One rear wheel of a small toy does the driving, and this is its rim and hub.

Everything is measured along the axle from its middle. The steel axle is 2.5 mm thick up to 24.4, tapers to 2 mm at 24.9 and ends at 32; the thin end is knurled. The gearcase's bearing, 5.8 mm across, ends at 19.6, and this part should keep the axle from wandering toward it. A soft tyre, 34 mm outside, 28.3 mm inside when relaxed and 7 mm wide, sits from 26 to 33 and must not creep inward. The wheel runs in a floor opening from 22 to 35.5 that is 36 mm long.

It carries up to 2 N and passes 37 mN m at worst. Household floors and some dust. 100,000 a year, and the axle's end should not show.

Loads are small, so moulded ABS is enough. It takes less of a press than tougher plastics, so the bore is only 0.02 mm under the 2 mm axle end, and the knurl carries the torque: 37 mN m at 1 mm radius is 37 N, spread over 7 mm of length. Farther in, the bore opens to 2.55 mm and slips over the thick part of the axle. It is closed at 32 by 1.2 mm of plastic, which hides the axle.

The hub reaches in to 19.8, so 0.2 mm is left to the bearing. The rim is 29 mm across, which stretches the tyre by 2.5%, and a flange of 31.4 mm stops it at 26. The web lies in line with that flange, 1.4 mm thick, and five ribs of 1.1 mm tie the rim to the hub.

CAD program (CadQuery, mm):

```python
"""Wheel."""

import math
import cadquery as cq

DRAFT = 0.6
ROOT_R = 0.8  # inside corners between walls, half a wall
ABS_GRIP = 0.02
WHEEL_HUB_X = 19.8
WHEEL_SEAT_X = 25
AXLE_D = 2.5
AXLE_END_D = 2
AXLE_L = 64
RIM_D = 29
TYRE_X = (26, 33)


def tan(angle):
    return math.tan(math.radians(angle))


def post(root, tip, d, draft=DRAFT):
    """A round core pin on the z axis, d across at its tip and wider toward its root."""
    length = tip - root
    if not draft:
        return cq.Workplane("XY", origin=(0, 0, root)).circle(d / 2).extrude(length)
    return cq.Workplane(obj=cq.Solid.makeCone(d / 2 + length * tan(draft), d / 2, length, cq.Vector(0, 0, root)))


def mouth(face, d, deep=0.4):
    """The lead-in of an upright hole of diameter d."""
    return post(face - 0.1, face + deep + 0.1, d - 0.2, 45)


def turned(profile):
    """A solid of revolution about z from (radius, z) corners; a third number rounds its corner."""
    points = [corner[:2] for corner in profile]
    section = cq.Sketch().polygon(points + points[:1])
    for r, z, radius in (corner for corner in profile if len(corner) == 3):
        section = section.reset().vertices(cq.selectors.NearestToPointSelector((r, z, 0))).fillet(radius)
    return cq.Workplane("XZ").placeSketch(section.reset()).revolve(360, (0, 0, 0), (0, 1, 0))


x0, x1 = TYRE_X
r = RIM_D / 2
wheel = turned([
    (0, WHEEL_HUB_X), (2.7, WHEEL_HUB_X), (2.8, x0 - 1.4, ROOT_R), (r + 1.2, x0 - 1.4), (r + 1.2, x0),
    (r + 0.04, x0), (r - 0.04, x1 - 0.5), (r - 0.4, x1), (r - 1.4, x1),
    (r - 1.55, x0, ROOT_R), (2.9, x0, ROOT_R), (2.8, x1 + 0.2), (0, x1 + 0.2),
])

# spokes, from inside the hub to inside the rim
spoke_in, spoke_out = 2.4, r - 1
spokes = (
    cq.Workplane("XY", origin=(0, 0, x0 - 0.5))
    .polarArray((spoke_in + spoke_out) / 2, 0, 360, 5)
    .rect(spoke_out - spoke_in, 1.1)
    .extrude(x1 - x0 - 2, taper=DRAFT)
)

# axle bore
wheel = (
    wheel.union(spokes)
    .cut(post(WHEEL_HUB_X, AXLE_L / 2, AXLE_END_D - ABS_GRIP, 0))
    .cut(post(WHEEL_HUB_X - 1, WHEEL_SEAT_X, AXLE_D + 0.05))
    .cut(mouth(WHEEL_HUB_X, AXLE_D + 0.1))
)

result = wheel
```
